- Base plate of a 45 kg indoor robot; underside 70 mm above the floor. Datum: its centre, x left, y back, mm.
- Castors below: M6 on 48 squares at (±85, ±233); wheel contact up to 23 from the swivel.
- Wheel-swing brackets below: at (±175.8, −125), two M8 at y ±15 and two 4 mm dowels at x ±13 from there. Spring bolts M6 at (±175.8, −50).
- Tyres, 165 × 46 at x ±250, rise past the plate. Inboard of each: a 76 mm brake from x 200, a 56 mm long axle clamp, and a lead that turns up at x ±85.
- Mast foot above: four M8 on a 90 square about (0, 8).
- Skin around: inside radius 299.8, on eight M5 at radius 279.
- Drop sensors below, at 0, ±64, ±116 and 180° from the front: two 2.9 mm screws each, 16 apart, 265 from the centre. Leads of all but the foremost pass 17 mm bushes at (±204, ±80) and (0, 100).
- Also above: battery strap, M5 at (±93, 180); earth screw, M5 at (115, 84); cable clip, M4 at (86.5, −60).
- A hand must reach the front sensors from below.
- Worst load: 440 N on the front castors alone.
- 200 a year.

One flat plate can take every foot and bracket, so I laser-cut it from 6.35 mm S235 and drill, ream and tap it in a jig. At 580 mm across it clears the skin by almost 10 mm.

The wheel openings step inward: 180 mm long for the tyre, 92 for the brake, 68 for clamp and lead. They leave a waist 163 mm wide, about 150 net of the mast's holes. With the castor wheels turned forward, 440 N acts 222 mm from that section: 98 N m over 150 × 6.35²/6 = 1,010 mm³ is 97 MPa, under half of yield.

The plate is thick enough for M6 threads, so the castors need no nuts. The dowel holes are reamed to 3.98 mm and grip their pins. A T-shaped opening, 240 mm wide, lets a hand in to the front sensors. Its edges and the outline are chamfered 0.4 mm on both sides, then the plate is powder coated, with the threads, the dowel and bush holes and the earth screw's seat masked.

The model, in CadQuery:

```python
"""Chassis plate."""

import math

import cadquery as cq

SIDES = (1, -1)  # the robot faces -y; its left is +x
CLEAR = {3: 3.4, 4: 4.5, 5: 5.5, 6: 6.6, 8: 9}  # clearance holes, ISO 273 medium
PLATE = 6.35
LUG_ANGLES = [s * a for a in (11, 55, 125, 168) for s in SIDES]
LUG_R = 279
CHASSIS_R = 290
CHASSIS_CHAMFER = 0.4
HAND_HOLES = {-144: (240, 104), -200: (90, 92)}  # by their y: one opening, through which a hand reaches the front sensors
TRACK = 500
TYRE_D = 165
TYRE_W = 46
HUB_BRAKE_D = 76
AXLE_SHOULDER = 198
CAP_L = 56
SWING_W = 44.45
SWING_X = AXLE_SHOULDER - SWING_W / 2
PIVOT_Y = -125
CLEVIS_SCREWS = (-15, 15)
CLEVIS_DOWELS = (-13, 13)
CLEVIS_DOWEL_HOLES = (3.98, 4.03)
SPRING_Y = -50
CASTOR_R, CASTOR_ANGLES = 248, (20, -20, 160, -160)  # as far ahead and behind as they can swivel within the skin
DROP_R = 269
DROP_ANGLES = (0, 64, -64, 116, -116, 180)
DROP_SCREWS = [(s * 8, 4) for s in SIDES]
FLOOR_BUSHES = [*[(s * 204, y) for y in (-80, 80) for s in SIDES], (0, 100)]  # for the leads of all drop sensors but the foremost
BATTERY_Y = 180
STRAP_SCREW = 93
EARTH_AT, SENSOR_CLIP = (115, 84), (75, -60)  # on the chassis plate
MOTOR_CLIP = (85, -140)
COLUMN_Y = 8
FOOT_SCREWS = [(x, y) for x in (-45, 45) for y in (-45, 45)]
CASTOR_HX = 48  # between a castor's bolt holes, in x
CASTOR_HY = 48  # between a castor's bolt holes, in y
WAY_OD = 17
PCLIP_D = 7  # diameter of the cable or bundle that it holds
PCLIP_HX = 11.5  # from the cable's axis to the screw


def on_chassis(radius, angles, offsets=((0, 0),)):
    """Spots about a place at a radius ahead, turned by each of the angles."""
    spots = []
    for a in angles:
        c, s = math.cos(math.radians(a)), math.sin(math.radians(a))
        spots += [(x * c - (y - radius) * s, x * s + (y - radius) * c) for x, y in offsets]
    return spots


CASTOR_SPOTS = on_chassis(CASTOR_R, CASTOR_ANGLES)
CASTOR_SCREWS = [(x + u * CASTOR_HX / 2, y + v * CASTOR_HY / 2) for x, y in CASTOR_SPOTS for u in SIDES for v in SIDES]
CHASSIS_TAPS = {4: [(SENSOR_CLIP[0] + PCLIP_HX, SENSOR_CLIP[1])], 5: [*[(s * STRAP_SCREW, BATTERY_Y) for s in SIDES], EARTH_AT], 6: CASTOR_SCREWS}
FOOT_SPOTS, CLEVIS_SPOTS = [(x, y + COLUMN_Y) for x, y in FOOT_SCREWS], [(s * SWING_X, PIVOT_Y + y) for s in SIDES for y in CLEVIS_SCREWS]
DOWEL_SPOTS, DROP_SPOTS = [(s * SWING_X + x, PIVOT_Y) for s in SIDES for x in CLEVIS_DOWELS], on_chassis(DROP_R, DROP_ANGLES, DROP_SCREWS)
CHASSIS_HOLES = {
    CLEAR[3]: DROP_SPOTS,
    CLEAR[5]: on_chassis(LUG_R, LUG_ANGLES),
    CLEAR[6]: [(s * SWING_X, SPRING_Y) for s in SIDES],
    CLEAR[8]: FOOT_SPOTS + CLEVIS_SPOTS,
    CLEVIS_DOWEL_HOLES[0]: DOWEL_SPOTS,
    WAY_OD: FLOOR_BUSHES,
}
WHEEL_NOTCH = [(MOTOR_CLIP[0] - PCLIP_D / 2, CAP_L + 12), (AXLE_SHOULDER - 4, HUB_BRAKE_D + 16), ((TRACK - TYRE_W) / 2 - 7, TYRE_D + 15)]  # lead and axle cap, brake and tyre come out downward

plate = cq.Workplane("XY").circle(CHASSIS_R).extrude(PLATE)
for start, long in WHEEL_NOTCH:
    centres = [(s * (start + CHASSIS_R / 2), 0) for s in SIDES]
    plate = plate.cut(cq.Workplane("XY").pushPoints(centres).rect(CHASSIS_R, long).extrude(PLATE))
plate = plate.edges("|Z").fillet(5)

hand_hole = cq.Workplane("XY")
for y, size in HAND_HOLES.items():
    hand_hole = hand_hole.union(cq.Workplane("XY").center(0, y).rect(*size).extrude(PLATE))
plate = plate.cut(hand_hole.edges("|Z").fillet(20))

plate = plate.faces("|Z").edges().chamfer(CHASSIS_CHAMFER)  # the outline and the hand hole

for hole, spots in (CHASSIS_HOLES | CHASSIS_TAPS).items():
    plate = plate.cut(cq.Workplane("XY").pushPoints(spots).circle(hole / 2).extrude(PLATE))

result = plate
```
